This body carries a food robot's gripper. From the tool flange's face and axis: the flange has four M5 and a 5 mm dowel on a 31.5 mm circle, and a 20 mm recess, 4 mm deep. To set the rotation's zero, a 3 mm pin is put up through the body and the flange, 18 mm off the axis and a quarter turn from the dowel. Two jaws turn on 6 mm pins, 96 mm down and 35 mm to each side; their levers leave 125 mm between them along the pins. Two air cylinders, 32 × 50 mm with 12 mm rod eyes, stand 64 mm down and 45 mm out along the pins, with M4 threads 11 mm to each side. They push a cross pin, 86 to 106 mm down, with 240 N together. Two M4 bellows sit 122 mm down, 30 mm out. Two 6 mm hoses pass 37.5 mm aside, 6 and 15 mm down. It lifts 1 kg, fast, and is washed daily. Make 40 a year.

So many seats in one light piece would take a welded frame of many parts, or a mould that 40 a year can't repay. I print it in PA12 powder, ream the holes for pins, sleeves and dowel in a jig, then smooth and seal it.

- An 8 mm top plate carries a 19.7 mm spigot for the recess. Its four screw holes are 8 mm, to take steel sleeves, so that the nylon doesn't creep under the screws.
- Two 8 mm cheeks spread from it to a shelf of 124 × 80 mm, which fits between the levers. Holes of 13 mm pass the rod eyes.
- Four lugs hold the jaw pins over 10 mm each. Half of one cylinder's 120 N on a lug gives 60 / (6 × 10) = 1 MPa.
- Two slotted posts stand astride the cross pin. Their slots are 7.4 mm wide and keep the bellows' nuts from turning.
- An opening of 42 × 42 mm in the shelf lets a driver reach the flange screws.

The part in CadQuery (millimetres):

```python
"""Gripper body. The tool flange's face lies at z = -26, and the jaw pins run along X."""

import cadquery as cq

TOOL_ZERO = 18
TOOL_ZERO_PIN = 3
TOOL_Z = -26
TOOL_PCD = 31.5
TOOL_PILOT = 20
GRIP_X, GRIP_TOP_T, SHELF_Z, SHELF_T = 62, 8, -90, 8
CYLINDER_X = 45
CYLINDER_HOLES = 11
PIVOT_Y = 35
PIVOT_Z = -122
PIN_D = 6
LUG_L = 10
HOSE_EAR_Y = 37.5
HOSE_EAR_Z = (-41, -32)
HOSE_EAR_L = 12
TOOL_SLEEVE_D = 8
PAD_X = 30
PAD_Z = -148
CLEAR = {3: 3.4, 4: 4.5, 5: 5.5, 6: 6.6, 8: 9, 10: 11, 12: 13.5}


def drill(d, depth, z, points):
    """Cutters for holes down from height z."""
    return cq.Workplane("XY", origin=(0, 0, z)).pushPoints(points).circle(d / 2).extrude(-depth)


CYLINDER_SCREWS = [(s * CYLINDER_X, t * CYLINDER_HOLES) for s in (-1, 1) for t in (-1, 1)]
PAD_SEAT = 6
TOOL_DOWEL_HOLE = 5.02

under, shelf = TOOL_Z - GRIP_TOP_T, SHELF_Z - SHELF_T

piece = cq.Workplane("XY", origin=(0, 0, TOOL_Z)).rect(50, 60).extrude(-GRIP_TOP_T).edges("|Z").fillet(6)
piece = piece.union(cq.Workplane("XY", origin=(0, 0, TOOL_Z)).circle(TOOL_PILOT / 2 - 0.15).extrude(3.5))

for y in (-22, 30):
    cheek = (
        cq.Workplane("XZ", origin=(0, y, 0))
        .polyline([
            (-19, TOOL_Z), (19, TOOL_Z), (26, -58), (GRIP_X - 8, -78),
            (GRIP_X - 8, SHELF_Z), (8 - GRIP_X, SHELF_Z), (8 - GRIP_X, -78), (-26, -58),
        ])
        .close()
        .extrude(8)
        .edges(cq.selectors.BoxSelector((-GRIP_X, -50, -59), (GRIP_X, 50, -57)))
        .fillet(20)
        .edges(cq.selectors.BoxSelector((-GRIP_X, -50, -79), (GRIP_X, 50, -77)))
        .fillet(8)
    )
    piece = piece.union(cheek)
piece = piece.cut(cq.Workplane("XZ", origin=(0, 0, -64)).circle(14).extrude(35, both=True))

piece = piece.union(
    cq.Workplane("XY", origin=(0, 0, SHELF_Z))
    .rect(2 * GRIP_X, 2 * PIVOT_Y + 10)
    .extrude(-SHELF_T)
    .edges("|Z")
    .fillet(3)
)

for y in (-PIVOT_Y, PIVOT_Y):
    for x in (-GRIP_X, GRIP_X - LUG_L):
        lug = (
            cq.Workplane("YZ", origin=(x, y, 0))
            .polyline([
                (-5, shelf + 4), (-5, PIVOT_Z + 12), (-7.5, PIVOT_Z + 4), (-7.5, PIVOT_Z - 7.5),
                (7.5, PIVOT_Z - 7.5), (7.5, PIVOT_Z + 4), (5, PIVOT_Z + 12), (5, shelf + 4),
            ])
            .close()
            .extrude(LUG_L)
            .edges("|X and <Z")
            .fillet(7)
        )
        piece = piece.union(lug)

for x in (-PAD_X, PAD_X):  # the pads' posts, astride the middle pin; each slot holds a nut
    post = (
        cq.Workplane("XY", origin=(x, 0, PAD_Z))
        .box(12, 22, shelf - PAD_Z, centered=(True, True, False))
        .edges("|X and <Z")
        .fillet(2)
    )
    slot = (
        cq.Workplane("XY", origin=(x, 0, PAD_Z + PAD_SEAT))
        .box(12, 7.4, shelf - 8 - PAD_Z - PAD_SEAT, centered=(True, True, False))
        .edges("|X and >Z")
        .fillet(3)
    )
    piece = piece.union(post).cut(slot).cut(drill(CLEAR[4], PAD_SEAT, PAD_Z + PAD_SEAT, [(x, 0)]))

hose_ear = (
    cq.Workplane("XY", origin=(0, 29, HOSE_EAR_Z[0] - 6))
    .box(HOSE_EAR_L, HOSE_EAR_Y + 6 - 29, TOOL_Z - HOSE_EAR_Z[0] + 6, centered=(True, False, False))
    .edges("|X and >Y")
    .fillet(4)
)
piece = piece.union(hose_ear)
piece = piece.cut(
    cq.Workplane("YZ")
    .pushPoints([(HOSE_EAR_Y, z) for z in HOSE_EAR_Z])
    .circle(3.1)
    .extrude(HOSE_EAR_L / 2, both=True)
)
piece = piece.cut(
    cq.Workplane("YZ")
    .pushPoints([(s * PIVOT_Y, PIVOT_Z) for s in (-1, 1)])
    .circle(PIN_D / 2)
    .extrude(GRIP_X, both=True)
)

piece = piece.cut(cq.Workplane("XY", origin=(0, 0, SHELF_Z)).rect(42, 42).extrude(-SHELF_T))  # for the driver
piece = piece.cut(drill(13, SHELF_T, SHELF_Z, [(-CYLINDER_X, 0), (CYLINDER_X, 0)]))
piece = piece.cut(drill(CLEAR[4], SHELF_T, SHELF_Z, CYLINDER_SCREWS))

piece = piece.cut(
    cq.Workplane("XY", origin=(0, 0, TOOL_Z))
    .polarArray(TOOL_PCD / 2, 45, 360, 4)
    .circle(TOOL_SLEEVE_D / 2)
    .extrude(under - TOOL_Z)
)
piece = piece.cut(drill(TOOL_ZERO_PIN + 1, TOOL_Z - under, TOOL_Z, [(0, TOOL_ZERO)]))
piece = piece.cut(drill(TOOL_DOWEL_HOLE, TOOL_Z - under, TOOL_Z, [(TOOL_PCD / 2, 0)]))

result = piece
```
